In the lower contact of a pole-top fuse cutout, a galvanised steel bracket carries the force. This part lies on the bracket and takes the current from the brass hinge to the cable.
- Bracket: 40 mm wide, with two legs at 131° and a 10 mm radius in the inside corner. The part lies on that inner side. Distances are from where the two inner faces would meet.
- Short leg, 59 mm: the hinge's pad, 36 × 34 mm, presses on it from 23 mm outwards. An M10 bolt passes at 34.4 mm and a 5 mm rivet at 51.4 mm.
- Long leg, 128 mm: two M8 bolts pass at 12.4 and 40.4 mm. A cable lug takes an M10 bolt at 113.4 mm, or in the bracket's 24 × 11 mm slot centred at 76.9 mm.
- 100 A continuous, at no more than 3.5 A/mm².
- Open to rain and salt.
- 6,000 a year.

Steel already takes the load, so this strip is sized for current alone. It is copper, 35 × 1.5 mm. The full section of 52.5 mm² runs at 1.9 A/mm² with 100 A. Beside an 11 mm hole 24 × 1.5 = 36 mm² is left, which gives 2.8 A/mm². At 1 mm thick the same place would run at 4.2 A/mm², over the limit.

The strip stays 2.5 mm inside each edge of the bracket and still covers the full 34 mm width of the hinge's pad. Its one bend follows the bracket's 10 mm corner, so both legs lie flat and the bolts clamp copper against steel without a gap.

All holes line up with those below: 8.4 mm for M8, 11 mm for M10, 5.4 mm for the rivet, and a 24 × 11 mm slot as the second place for the lug. With one thickness and one bend, the piece is pierced, cropped and formed from strip. It is tinned, because bare copper in wet contact with zinc would eat the bracket's coating.

CAD program (build123d, mm):

```python
"""Lower strap, as it lies on the bracket.

The origin is where the bracket's outer faces would meet: places along either leg, counted from it, are 3.6 mm more than in the brief.
x runs out along the short leg, y from the bracket to the strap, z across.
"""

from math import cos, dist, radians, tan
from build123d import *

M8_HOLE = 8.4
M10_HOLE = 11
SQUARE, SQUARE_R = 11, 1  # for the square neck of a DIN 603 M10 bolt; not used here, as the strap's M10 holes are round
RIVET_HOLE = 5.4
BOLT_PITCH = 28
BAR_T, BAR_R = 8, 10
BRACKET_BEND = 49
BRACKET_LEG = 63
BRACKET_KNEE = 30
BRACKET_TAIL = 102
TERMINAL_AT, SLOT_AT, SLOT_L = 87, 50.5, 24  # both take the bolt of an M10 cable lug
BOLT_X, RIVET_X = 38, 55
COPPER_T = 1.5
COPPER_W = 35
UP = Rot(-90, 0, 0)
DOWN = Rot(90, 0, 0)


def at(frame, x=0, y=0, z=0):
    return (frame * Pos(x, y, z)).position


def xy(frame, x, y):
    return tuple(at(frame, x, y))[:2]


TAIL = Rot(0, 0, 180 - BRACKET_BEND) * Pos(BRACKET_KNEE, 0) * DOWN  # on the outer face of the bracket's long leg, midway between the M8 bolts; that leg's holes are placed from here
BOLT_PAIR = [Pos(side * BOLT_PITCH / 2, 0) for side in (-1, 1)]
STRAP_PATH = [xy(TAIL * Pos(Z=BAR_T), BRACKET_TAIL, 0), (BAR_T * tan(radians(BRACKET_BEND / 2)), BAR_T, BAR_R - COPPER_T), (BRACKET_LEG, BAR_T)]


def outline(corners):
    """A polygon; a corner's third number is its radius."""
    with BuildSketch() as sketch:
        Polygon(*[corner[:2] for corner in corners], align=None)
        for radius in {corner[2] for corner in corners if len(corner) == 3}:
            places = [corner[:2] for corner in corners if corner[2:] == (radius,)]
            fillet([v for v in sketch.vertices() if any(dist((v.X, v.Y), place) < 0.01 for place in places)], radius)
    return sketch.sketch


def turns(path):
    """Degrees to the left at each corner."""
    legs = [Vector(b[:2]) - Vector(a[:2]) for a, b in zip(path, path[1:])]
    return [0, *(a.get_signed_angle(b, Vector(0, 0, 1)) for a, b in zip(legs, legs[1:])), 0]


def strip(path, thickness):
    """The edge view of a bent strip."""
    legs = [(Vector(b[:2]) - Vector(a[:2])).normalized() for a, b in zip(path, path[1:])]
    face, back = [], []
    for (x, y, *radius), leg, turn in zip(path, [legs[0], *legs], turns(path)):
        across = leg.rotate(Axis.Z, 90 + turn / 2) * thickness / cos(radians(turn / 2))
        face.append((x, y, *(r + thickness * (turn > 0) for r in radius)))
        back.append((x + across.X, y + across.Y, *(r + thickness * (turn < 0) for r in radius)))
    return outline(face + back[::-1])


def terminal_holes(square=False):
    with BuildSketch(TAIL) as holes:
        with Locations(*BOLT_PAIR):
            Circle(M8_HOLE / 2)
        with Locations((SLOT_AT, 0)):
            SlotOverall(SLOT_L, M10_HOLE)
        with Locations((TERMINAL_AT, 0)):
            RectangleRounded(SQUARE, SQUARE, SQUARE_R) if square else Circle(M10_HOLE / 2)
    return holes.sketch


def leg_holes(square, rivet=True):
    with BuildSketch(UP) as holes:
        with Locations((BOLT_X, 0)):
            RectangleRounded(SQUARE, SQUARE, SQUARE_R) if square else Circle(M10_HOLE / 2)
        if rivet:
            with Locations((RIVET_X, 0)):
                Circle(RIVET_HOLE / 2)
    return holes.sketch


with BuildPart() as strap:
    extrude(strip(STRAP_PATH, COPPER_T), COPPER_W / 2, both=True)
    extrude(terminal_holes(), BAR_T + COPPER_T, mode=Mode.SUBTRACT)
    extrude(leg_holes(square=False), BAR_T + COPPER_T, mode=Mode.SUBTRACT)

result = strap.part
```
